- Turns a servo's output shaft: 1.3 N m at stall, 125 rpm, 90 degrees each way.
- Datum: shaft axis, z = 0 at the underside of the shaft's 6.9 mm collar; mm. The gear comes on from below.
- Shaft: 6.02 across for the first 1.2 below the collar, then 5.995. A fixed cross pin, 1.5×8, lies along x at z −0.9.
- Driving pinion: 10 hardened teeth, module 0.4, 20 degrees, profile shift +0.55, tip 5.2, at 9.84; teeth from z −3.55 to 0.6. Ratio 3.8.
- Below: a ball bearing's top at z −3.8, inner ring 7.2 outside, outer ring from 8.8.
- Round it: a case pocket, 16.2 across, its floor at z −3.8. Above: other gears from z 0.55.
- It holds a 1.505 stop pin at x 5.9, which takes 220 N.
- 3,000 yearly, greased.

The tooth force is 1,300 / (7.6 cos 20°) = 182 N, or 52 N per millimetre of face, so the gear is 16MnCr5: turned, milled, hobbed and hardened. It has 38 teeth with a shift of +0.1, a face of 3.5 mm, and a 15.95 mm tip that clears the pocket by 0.12 mm.

The upper face seats on the collar. A hub 7.0 mm across and 0.3 mm high bears on the bearing's inner ring only, and keeps the teeth off the floor.

Torque goes through the cross pin. Its slot is 1.55 mm wide, 8.9 mm long and 1.8 mm deep: ends and floor stay clear, so the pin never keeps the gear off the collar. The 6.0 mm bore grips only the 1.2 mm land. The pin is already 0.45 mm deep in the slot when the grip starts, so the gear can still be turned into line by hand. The stop pin is bonded in a 1.55 mm through hole.

The model, in CadQuery:

```python
"""Output gear.

Here z = 0 is the underside of the teeth, which is z -3.5 in the brief; the way up is the same.
POCKET_FLOOR and OUTPUT_Z are heights above the servo's underside.
"""

import math
import cadquery as cq

POCKET_FLOOR = 12.4
PRESSURE_ANGLE, BACKLASH = 20, 0.01  # backlash: off each gear's tooth thickness
OUTPUT_GEAR = (0.4, 38, 0.1, 15.95)  # module, teeth, shift, tip


def involute(angle):
    return math.tan(angle) - angle


def polar(radius, degrees):
    return radius * math.cos(math.radians(degrees)), radius * math.sin(math.radians(degrees))


BORE_EDGE = 0.1
OUTPUT_Z, OUTPUT_FACE, OUTPUT_HUB, OUTPUT_BORE = 12.7, 3.5, 7.0, 6.0  # lifted by the shaft's float of 0.2, the gear still passes under the gears above it
SMALL_HOLE = 1.55
STOP_R = 5.9
SLOT_L = 8.9
SLOT_W = 1.55
SLOT_LEAD_IN = 0.2
SLOT_R, SLOT_DEPTH = 0.6, 1.8  # the slot's ends and floor stay clear of the cross pin, so that the gear seats on the collar


def level(z):
    return cq.Workplane("XY", origin=(0, 0, z))


def tooth_outline(gear):
    """Involute teeth, one of them on +X."""
    module, teeth, shift, tip_diameter = gear
    angle, pitch = math.radians(PRESSURE_ANGLE), module * teeth / 2
    base, root, tip = pitch * math.cos(angle), pitch + (shift - 1.25) * module, tip_diameter / 2
    thickness = module * (math.pi / 2 + 2 * shift * math.tan(angle)) - BACKLASH

    def half(radius):
        return math.degrees(thickness / (2 * pitch) + involute(angle) - involute(math.acos(min(base / radius, 1))))

    radii, step = [root + (tip - root) * k / 5 for k in range(6)], 360 / teeth
    outline = cq.Workplane("XY").moveTo(*polar(root, -half(root)))
    for k in range(teeth):
        middle = k * step
        outline = (
            outline.spline([polar(r, middle - half(r)) for r in radii[1:]], includeCurrent=True)
            .threePointArc(polar(tip, middle), polar(tip, middle + half(tip)))
            .spline([polar(r, middle + half(r)) for r in radii[-2::-1]], includeCurrent=True)
            .threePointArc(polar(root, middle + step / 2), polar(root, middle + step - half(root)))
        )
    return outline.close()


slot = cq.Sketch().rect(SLOT_L, SLOT_W).vertices().fillet(SLOT_R)

gear = (
    tooth_outline(OUTPUT_GEAR)
    .extrude(OUTPUT_FACE)
    .union(level(0).circle(OUTPUT_HUB / 2).extrude(POCKET_FLOOR - OUTPUT_Z))  # bears on the lower bearing's inner ring
    .faces(">Z")
    .workplane(origin=(0, 0, 0))
    .hole(OUTPUT_BORE)
    .pushPoints([(STOP_R, 0)])
    .hole(SMALL_HOLE)
)
# the rims of the bore and of the small hole
gear = (
    gear.faces(">Z")
    .edges("%CIRCLE")
    .filter(lambda e: e.radius() < OUTPUT_HUB / 2)
    .chamfer(BORE_EDGE)
)
gear = gear.cut(level(OUTPUT_FACE - SLOT_DEPTH).placeSketch(slot).extrude(SLOT_DEPTH))
gear = gear.cut(level(OUTPUT_FACE - SLOT_LEAD_IN).placeSketch(slot).extrude(SLOT_LEAD_IN, taper=-45))

result = gear
```
